The part stands still on a wheel's axle, holds three planet gears and carries the wheel's outer bearing. Its datum is the face toward the planets. The axle's hexagon, 12.96 mm across flats, runs from 0 to 19.5, with a shoulder at 0 and an M5 screw with an 18 mm washer at its end. Three 8 mm pins stand on a radius of 33.75 mm, and each planet pushes on its pin 7 mm in front of the datum with 1,080 N, which adds up to 109 N m, reversing. The bearing has a 20 mm bore and a 28.6 mm inner ring, and starts at 7. It brings 1.2 kN from a kerb. The turning wheel leaves a space 96 mm across and 7 deep. The case is greased and sealed; 400 a year.

One piece of 42CrMo4 does both jobs, turned so that plate and bearing seat share an axis. The plate is 84 mm across and 6 thick, which leaves 1 mm to the turning wheel.

The pins overhang, so their holes are pressed hardest at the edge: 1,080 / (8 × 6) × (1 + 6 × 10/6) = 248 MPa. Steel bears that; soft aluminium would let the pins lean. All three holes are reamed in one set-up, so the planets share the load.

The hexagon is broached through, 13 mm across, with 0.04 mm of play. The 19.99 mm bearing seat leaves 2.5 mm of wall at its corners. A 26 mm step, 1 mm high, touches only the bearing's inner ring. The hub ends at 20, half a millimetre past the axle, so the washer pulls it tight. Three 18 mm holes lie between the pins.

The model, in build123d:

```python
"""Planet carrier. Stands still on the axle's hexagon; its hub carries the outer wheel bearing. The datum, the face toward the planets, lies at z = 28."""

import math
from build123d import *

GEAR_FLOOR = 28
LEAD = 0.5  # lead-in chamfer of seats and shafts
WHEEL_BEARING, COVER_BEARING = (20, 47, 14, 28.6), (25, 47, 12, 32)  # bore, outside, width, inner ring
ROTOR_BEARING, PLANET_BEARING = (17, 30, 7, 21.2), (8, 22, 7, 12.5)
OUTER_BEARING_Z = 35
AXLE_TO = 47.5
HEX_AF = 13
MODULE = 1.25
SUN_TEETH = 18
PLANET_TEETH = 36
PLANETS = 3
PLANET_R = MODULE * (SUN_TEETH + PLANET_TEETH) / 2
CARRIER_R, CARRIER_T, CARRIER_END, CARRIER_HOLE_D, CARRIER_HOLE_R = 42, 6, AXLE_TO + 0.5, 18, 28
PUSH_FIT = 0.01
ON_BASE = (Align.CENTER, Align.CENTER, Align.MIN)


def polar(r, degrees):
    return r * math.cos(math.radians(degrees)), r * math.sin(math.radians(degrees))


def outline(corners, plane=Plane.XY):
    """A face through corners (u, v), or (u, v, radius) where they are rounded."""
    with BuildSketch(plane) as face:
        Polygon(*[c[:2] for c in corners], align=None)
        for corner in corners:
            if len(corner) > 2:
                fillet(face.vertices().sort_by_distance(corner[:2])[0], corner[2])
    return face.sketch


def half_section(corners):
    """The half section (r, z) of a round piece."""
    return outline(corners, Plane.XZ)


CLIP_SEAT_R, COVER_SEAT_R, CARRIER_SEAT_R = ((b[0] - PUSH_FIT) / 2 for b in (ROTOR_BEARING, COVER_BEARING, WHEEL_BEARING))
PIN_R = PLANET_BEARING[0] / 2
CARRIER_TOP = GEAR_FLOOR + CARRIER_T
CARRIER_OUTSIDE = [(CARRIER_R, GEAR_FLOOR), (CARRIER_R, CARRIER_TOP - LEAD), (CARRIER_R - LEAD, CARRIER_TOP), (13, CARRIER_TOP), (13, OUTER_BEARING_Z),
                   (CARRIER_SEAT_R, OUTER_BEARING_Z), (CARRIER_SEAT_R, CARRIER_END - LEAD), (CARRIER_SEAT_R - LEAD, CARRIER_END)]
PLANET_ANGLES = [k * 360 / PLANETS for k in range(PLANETS)]
PIN_HOLES_AT = [polar(PLANET_R, a) for a in PLANET_ANGLES]
CARRIER_VENTS = [polar(CARRIER_HOLE_R, a + 180 / PLANETS) for a in PLANET_ANGLES]

with BuildPart() as carrier:
    revolve(half_section([(0, GEAR_FLOOR), *CARRIER_OUTSIDE, (0, CARRIER_END)]), Axis.Z)
    with BuildSketch():
        RegularPolygon(HEX_AF / 2, 6, major_radius=False)
    extrude(amount=CARRIER_END, mode=Mode.SUBTRACT)
    with Locations(*[(x, y, GEAR_FLOOR) for x, y in PIN_HOLES_AT]):
        Hole(PIN_R)
        Cone(PIN_R + 0.3, PIN_R, 0.3, align=ON_BASE, mode=Mode.SUBTRACT)
    with Locations(*CARRIER_VENTS):
        Hole(CARRIER_HOLE_D / 2)

result = carrier.part
```
